We need the upper shell of the moving bumper on a round 3 kg floor robot that runs into furniture at 0.3 m/s. Measure from the body's centre and the floor, in mm, with angles from the nose.

- It covers the front half and moves 3.5 straight back.
- Six hollow pillars of the lower skirt end at z 60, on radius 158.7, at ±9°, ±42° and ±76°. Screws of 2.2 come up through them.
- An infrared window, 2 thick, fills z 33 to 58 out to ±86.2° and lies flush with the shell.
- The body's glass top has radius 147.5 and its upper face at z 76. A ledge round it, radius 152.4, is at z 72.5. Touch neither at full travel.
- The fixed rear shell starts at x ±153, y 14 behind centre, and its edge runs outward and back at 31°.
- Indoor use, 60,000 a year.

A full-speed knock carries ½ x 3 x 0.3² = 0.14 J, again and again, so the shell is moulded in PC-ABS with 2 mm walls.

The outer face has a radius of 165 mm near the top and leans out by 1° on the way down, which serves as draft. The top turns inward as a lip to radius 153.5 mm. It stiffens the thin ring and hides the gap to the body. Its underside stays about 1 mm above the ledge, and at full travel the lip is still 2.5 mm from the glass.

Six bosses hang from the top to z 60, with pilot holes 12 mm deep, so all screws are hidden. The window's opening leaves a band above it and a short leg at each end. The ends follow the rear shell's 31° slant and lean by 3°, as do the opening's ends, so that the mould's core can shut off against them without slides.

CAD program (build123d, mm):

```python
"""Bumper."""

from math import cos, radians, sin, tan
from build123d import *

def polar(radius, angle, centre=(0, 0)):
    return centre[0] + radius * cos(radians(angle)), centre[1] + radius * sin(radians(angle))


def off_nose(radius, angle):
    """A place on the rim, by its angle from the nose."""
    return polar(radius, angle - 90)


def both(*places):
    """Places on the left, and their twins on the right."""
    return [(side * x, y) for x, y in places for side in (1, -1)]


DRAFT = 0.6
COVE = 1
SHUT_OFF = 3  # the lean of an edge along which the mould's halves shut on each other
BIG, SMALL = 2.9, 2.2  # tapping screws
PILOT = {BIG: 2.3, SMALL: 1.75}
HEIGHT = 76
END_SLANT = 31
BUMPER_R, LIP_R, BUMPER_END = 165, 153.5, (153.5, 2.2)
WINDOW_Z = (33, 58)
WINDOW_ANGLE = 86.2
END_LEAN = (HEIGHT - WINDOW_Z[0]) * tan(radians(SHUT_OFF)) / cos(radians(END_SLANT))  # its ends reach so much further back at the foot
BUMPER_SCREWS, BUMPER_SEAT = both(*(off_nose(158.7, a) for a in (9, 42, 76))), 60


def outline(*corners, r=0):
    """A polygon. A third number on a corner rounds it; r rounds the others."""
    turning = sum(a[0] * b[1] - b[0] * a[1] for a, b in zip(corners, corners[1:] + corners[:1]))
    with BuildSketch() as s:
        Polygon(*[c[:2] for c in (corners if turning > 0 else corners[::-1])], align=None)
        for c in corners:
            if radius := c[2] if len(c) > 2 else r:
                fillet(s.vertices().sort_by_distance((*c[:2], 0))[0], radius)
    return s.sketch


def nose_sector(angle):
    edge = off_nose(200, angle)
    return outline((0, 0), (-edge[0], edge[1]), (-edge[0], -200), (edge[0], -200), edge)


def slanted_half(through, way, shift=0):
    """All that lies behind (way 1) or ahead of (way -1) the slanted joint between bumper and rear shell."""
    inner, outer = (polar(d, END_SLANT, (through[0], through[1] + shift)) for d in (-15, 25))
    return outline(inner, outer, (outer[0], way * 180), (-outer[0], way * 180), (-outer[0], outer[1]), (-inner[0], inner[1]))


def prism(sketch, start, end, angle=DRAFT, on=Plane.XY):
    """The sketch extruded from start to end, narrowing by the draft angle as it goes."""
    solids = []
    for face in sketch.faces():
        solid = Solid.extrude(face.moved(Pos(0, 0, start)), (0, 0, end - start))
        if angle:
            sides = [f for f in solid.faces() if abs(f.normal_at().Z) < 0.5]
            solid = solid.draft(sides, Plane((0, 0, start), z_dir=(0, 0, end - start)), angle)
        solids.append(solid.moved(on.location))
    return solids


def revolved(profile, at=((0, 0),), on=Plane.XY):
    """A profile of (r, z) corners turned about upright axes."""
    solid = Solid.revolve(outline(*profile).face().moved(Plane.XZ.location), 360, Axis.Z).rotate(Axis.Z, 97)
    return [solid.moved(on.location * Pos(*place)) for place in at]


def turn(*profile, at=((0, 0),), on=Plane.XY, mode=Mode.ADD):
    add(revolved(profile, at, on), mode=mode)


def holes(places, d, start, end, on=Plane.XY, lead=0.0, angle=0):
    """Holes with a lead-in chamfer at the start; drafted ones have their size at half depth."""
    step, flare = lead if end > start else -lead, abs(end - start) / 2 * tan(radians(angle))
    mouth = [(d / 2 + flare + lead, start), (d / 2 + flare, start + step)] if lead else [(d / 2 + flare, start)]
    turn((0, start), *mouth, (d / 2 - flare, end), (0, end), at=places, on=on, mode=Mode.SUBTRACT)


def pilots(places, screw, start, end, on=Plane.XY):
    """Cored holes for tapping screws."""
    holes(places, PILOT[screw], start, end, on, 0.2, 0.8)


def pegs(places, radius, root, tip, on=Plane.XY, angle=1):
    """Drafted posts that have this radius at the tip."""
    turn((0, root), (radius + abs(tip - root) * tan(radians(angle)), root), (radius, tip), (0, tip), at=places, on=on)


def bosses(places, screw, root, tip, depth, on=Plane.XY, radius=None):
    """Screw bosses with cored pilot holes."""
    pegs(places, radius or screw + 0.2, root, tip, on)
    pilots(places, screw, tip, tip + (depth if root > tip else -depth), on)


def bumper_radius(z):
    """The bumper's outer face leans out by one degree on its way down."""
    return BUMPER_R + (73.6 - z) * tan(radians(1))


def bumper_room():
    return revolved([(0, WINDOW_Z[0] - 1), (bumper_radius(WINDOW_Z[0] - 1) - 2, WINDOW_Z[0] - 1), (bumper_radius(72) - 2, 72, COVE), (LIP_R, 74), (0, 74)])


def window_opening(shrink=0):
    """Its ends lean."""
    return prism(nose_sector(WINDOW_ANGLE - shrink), *WINDOW_Z, SHUT_OFF)


def bumper_half():
    """All that lies ahead of the bumper's ends."""
    return prism(slanted_half(BUMPER_END, -1, END_LEAN), WINDOW_Z[0], HEIGHT + 1, SHUT_OFF)


with BuildPart() as p:
    turn((LIP_R, WINDOW_Z[0]), (bumper_radius(WINDOW_Z[0]), WINDOW_Z[0]), (BUMPER_R, 73.6, 1), (LIP_R + 0.5, HEIGHT), (LIP_R, HEIGHT - 0.4))
    add(bumper_room(), mode=Mode.SUBTRACT)
    add(bumper_half(), mode=Mode.INTERSECT)
    add(window_opening(), mode=Mode.SUBTRACT)
    bosses(BUMPER_SCREWS, SMALL, 73.6, BUMPER_SEAT, 12)

result = p.part
```
